- With this part the operator winds a pillar drill's table up and down, up to 133 turns for the full height.
- Datum: the worm shaft's axis, at the outer face of the table's bracket.
- Shaft: 13.95 mm across, ending 21.3 mm out. A flat, 5.5 mm from the axis, runs from 1.3 mm out to the end.
- Handgrip: 58 mm long, turns on a steel pin, parallel to the shaft and pointing outward. The pin's M6 thread goes 10 mm into the crank, and a nut 5.2 mm high locks it between crank and grip.
- Table: a disc 248 mm across, its centre 157 mm ahead and 78 mm inward. Its rim is between 29 and 52 mm above the shaft. When level, it must clear the turning crank.
- Loads: about 0.8 N m to lift 300 N, with the worm's friction. Allow a 120 N push at the grip if something jams.
- Oily hands and chips. 5,000 a year.

Winding must be light and must miss the table. A 70 mm throw needs only 0.8 / 0.07 = 11 N at the grip.

The arm's end sweeps a radius of 78 mm, which passes the height of the table's rim. So the arm steps outward by 15 mm between hub and grip, and clears the rim by about 11 mm. A straight arm would have no clearance.

That stepped shape suits sand-cast iron, parted through both bosses. The arm is 16 x 12 mm. A 120 N push bends it beside the hub with 120 x 56 = 6,700 N mm, or about 14 MPa with its rounded edges. The grip's middle lies 57 mm further out than the arm there, so the push also twists the arm with 120 x 57 = 6,800 N mm, or about 14 MPa in shear. Together they pull the iron with at most 7 + √(7² + 14²) = 23 MPa, and even plain grey iron bears 150 MPa before it breaks.

The hub is 24 mm long and reamed to 14 mm. An M6 set screw, 7 mm from its inner face, bears on the shaft's flat. At the other end, a small raised boss is faced to seat the grip's fixing. The M6 thread runs through 14 mm of iron, more than the pin's 10 mm.

CAD program (CadQuery, mm):

```python
"""Crank. The origin is on the shaft's axis at the hub's inner face, 0.3 mm out from the bracket; x points outward, y to the rear and z up."""

import math
import cadquery as cq

CAST_DRAFT = 1.5
WORM_SHAFT_D = 14
CRANK_HUB_D = 24
CRANK_HUB_L = 24
CRANK_THROW = 70
CRANK_REACH = 41
CRANK_SCREW = 7
CRANK_HEAD_D, CRANK_W, CRANK_T, CRANK_SET, CRANK_KNEES = 28, 16, 12, 15, (-16, -35)


def crank_casting():
    """The crank, parted at y = 0."""
    face, back, (high, low), head = CRANK_HUB_L, CRANK_HUB_L - CRANK_T, CRANK_KNEES, CRANK_HEAD_D / 2
    top, end = head + 2, -CRANK_THROW - CRANK_W

    # Side view of the arm, with its knees rounded
    points = [(back, top), (back, high - 2), (back + CRANK_SET, low - 2), (back + CRANK_SET, end),
              (face + CRANK_SET, end), (face + CRANK_SET, low + 2), (face, high + 2), (face, top)]
    side = cq.Sketch().polygon(points + points[:1])
    for (x, z), radius in zip(points[1:3] + points[5:7], (22, 10, 22, 10)):
        side = side.reset().vertices(cq.selectors.NearestToPointSelector((x, z, 0))).fillet(radius)
    side = side.reset()

    # Front view: the round head runs into the arm with a radius of 25
    blend, half_w = 25, CRANK_W / 2
    blend_y = half_w + blend
    blend_z = -math.sqrt((head + blend) ** 2 - blend_y**2)
    neck_y, neck_z = (c * head / (head + blend) for c in (blend_y, blend_z))
    front = (
        cq.Workplane("YZ")
        .moveTo(neck_y, neck_z)
        .threePointArc((0, head), (-neck_y, neck_z))
        .tangentArcPoint((-half_w, blend_z), relative=False)
        .lineTo(-half_w, -CRANK_THROW)
        .threePointArc((0, -CRANK_THROW - half_w), (half_w, -CRANK_THROW))
        .lineTo(half_w, blend_z)
        .tangentArcPoint((neck_y, neck_z), relative=False)
        .close()
        .extrude(CRANK_REACH)
    )

    # One half, with the edges round its front and back faces filleted
    half = cq.Workplane("XZ").placeSketch(side).extrude(top, taper=CAST_DRAFT).intersect(front)
    half = (
        half.edges()
        .filter(lambda e: e.Center().y < -0.1 and e.BoundingBox().zlen > 1)
        .fillet(1.5)
    )

    hub = cq.Workplane("YZ").circle(CRANK_HUB_D / 2).extrude(back + 1)
    seat = face + CRANK_SET - 1
    grip = (
        cq.Workplane("YZ", origin=(seat, 0, -CRANK_THROW))
        .circle((CRANK_W - 3) / 2)
        .extrude(CRANK_REACH - seat, taper=CAST_DRAFT)
    )
    return half.union(half.mirror("XZ"), clean=False).union(hub, clean=False).union(grip, clean=False)


shaft_hole = cq.Workplane("YZ").circle(WORM_SHAFT_D / 2).extrude(CRANK_REACH)
screw_hole = cq.Workplane("XZ", origin=(CRANK_SCREW, 0, 0)).circle(6 / 2).extrude(-CRANK_HUB_D)  # M6
grip_hole = cq.Workplane("YZ", origin=(0, 0, -CRANK_THROW)).circle(6 / 2).extrude(CRANK_REACH)  # M6

result = (
    crank_casting()
    .cut(shaft_hole, clean=False)
    .cut(screw_hole, clean=False)
    .cut(grip_hole, clean=False)
)
```
